- Seals the ball of a quarter-turn gas valve; one ring on each side of the ball, 6,000 a year.
- Ball: 32 mm diameter, polished, with a 20.5 mm bore.
- Pocket in the valve: 28.1 mm across, its floor 14.5 mm from the ball's centre, with a 20.5 mm passage through it.
- On closing the valve's body, each ring is squeezed by 0.1 mm.
- A probe 19.5 mm across slides through the open valve.
- When shut, the gas presses the ball onto one ring with up to 1.15 kN at 25 bar and 1.7 kN in the test.
- Dry gas, up to 130 °C, no lubricant.

A dry seal that a hand can turn against calls for low friction, and 130 °C rules out most soft plastics. PTFE meets both. It creeps under load, so the shape has to hold it in.

The ring is 28 mm outside and 4 mm thick, and the pocket's wall backs it up. Its face carries the ball's own 16 mm radius, which gives a band from 20.5 to 24.1 mm diameter instead of a line. Projected along the bore that is 128 mm²: 9 MPa at 25 bar and 13 MPa in the test. Creep at 130 °C remains to be tested.

The bore equals the passage, so no edge stands in the probe's way. A 0.4 mm bevel at the back clears the pocket's corner. Each ring is turned from sintered tube.

The model, in FreeCAD:

```python
"""Ball seat."""

import FreeCAD as App
import Part
from FreeCAD import Vector

BORE = 20.5
BALL_D = 32
SEAT_D, SEAT_FACE, SEAT_BACK = 28, 10.5, 14.5


def rod(d, z0, z1):
    return Part.makeCylinder(d / 2, z1 - z0, Vector(0, 0, z0))


seat = rod(SEAT_D, SEAT_FACE, SEAT_BACK - 0.4)
seat = seat.fuse(Part.makeCone(SEAT_D / 2, (SEAT_D - 0.8) / 2, 0.4, Vector(0, 0, SEAT_BACK - 0.4)))
seat = seat.removeSplitter()
seat = seat.cut(rod(BORE, SEAT_FACE, SEAT_BACK))
seat = seat.cut(Part.makeSphere(BALL_D / 2))

result = seat
Part.show(result)
```
